Under the steel chassis plate (4 mm thick) of a roaming robot, each driven wheel swings on an arm, and this part holds the arm's pivot pin: 7.94 mm in diameter, lying across the robot, 37.5 mm below the plate. The arm is a fork 70 mm wide inside, swings 5° up and 6° down, and its web begins 13 mm behind the pin's axis; on top of the plate a frame foot covers everything more than 18 mm outboard of the fork's middle, so no screw head may stand there. The pin brings up to 150 N fore and aft and 70 N vertically, indoors with floor dust, and 400 are needed a year. The wheel runs 65 mm outboard of the fork's middle, with up to 205 N on its tyre, so the pin also twists and tips the block.

The block has to fill the fork, hang the pin 37.5 mm down and be screwed from above. Flat bar of 6061-T6, milled to 20 x 69 x 45, does this in one solid piece. The 69 mm width leaves 0.5 mm a side in the fork. The 20 mm length keeps the block clear of the web as it swings.

The pin runs in a reamed 8 mm bore along the full width. The thrust alone presses it with only 150 / (8 × 69) = 0.3 MPa. The wheel's offset adds 150 × 65 = 9.8 N m about the vertical and 205 × 65 = 13.3 N m about the fore-and-aft line, together 16.5 N m, and so 6 × 16500 / (8 × 69²) = 2.6 MPa at the bore's ends. About 3 MPa in all is still low for a pin on which the arm only rocks through 11°, so it needs no bush. The bore's mouths are chamfered 0.5.

Three M6 threads stand in a row 18 mm apart, shifted 6 mm inboard. The outermost lies 12 mm from the middle, so its 10 mm head ends at 17, short of the frame foot. The threads are 14 mm deep, and their drillings stop 15.5 mm above the bore. The thrust's moment, 150 × 37.5 = 5.6 N m over the 10 mm to the block's edge, pulls each screw with about 190 N. The 13.3 N m from the tyre's load tips the block about its outboard edge and adds 13300 × 58.5 / (22.5² + 40.5² + 58.5²) = 140 N at the innermost screw, which makes 330 N. The thrust acts 65 + 6 = 71 mm outboard of the middle screw. Its 150 × 71 = 10.7 N m about the vertical, over the 36 mm between the outer screws, and a third of the thrust itself load the outermost with about 350 N sideways and the innermost with less, which the friction of the tightened joint holds. All this is little for an M6.

CAD program (OpenSCAD, mm):

```openscad
// Pivot block.

$fn = 96;

WHEEL_D = 165;
AXLE_Z = WHEEL_D / 2;
CHASSIS_Z = 120;
PIVOT_Z = AXLE_Z;
PIVOT_D = 8;
PIVOT_CHAMFER = 0.5;
BLOCK = [20, 69, 45];
BLOCK_HOLES = [[0, -24], [0, -6], [0, 12]];
BLOCK_TAP = [14, 18];
BLOCK_TAP_D = [6, 5];
eps = 0.01;


// Blind hole, down from the top face
module bore(d, deep) {
    translate([0, 0, -deep])
        cylinder(d = d, h = deep + eps);
}


// Through bore along z, centred, widened by a chamfer at both ends
module chamfered_bore(d, length, c) {
    r = d / 2;
    h = length / 2;
    rotate_extrude()
        polygon([
            [0, -h - eps],
            [r + c + eps, -h - eps],
            [r, -h + c],
            [r, h - c],
            [r + c + eps, h + eps],
            [0, h + eps]
        ]);
}


module pivot() {
    difference() {
        translate([-BLOCK[0] / 2, -BLOCK[1] / 2, -BLOCK[2]])
            cube(BLOCK);

        translate([0, 0, PIVOT_Z - CHASSIS_Z])
            rotate([90, 0, 0])
                chamfered_bore(PIVOT_D, BLOCK[1], PIVOT_CHAMFER);

        for (at = BLOCK_HOLES, i = [0, 1])
            translate(at)
                bore(BLOCK_TAP_D[i], BLOCK_TAP[i]);
    }
}


pivot();
```
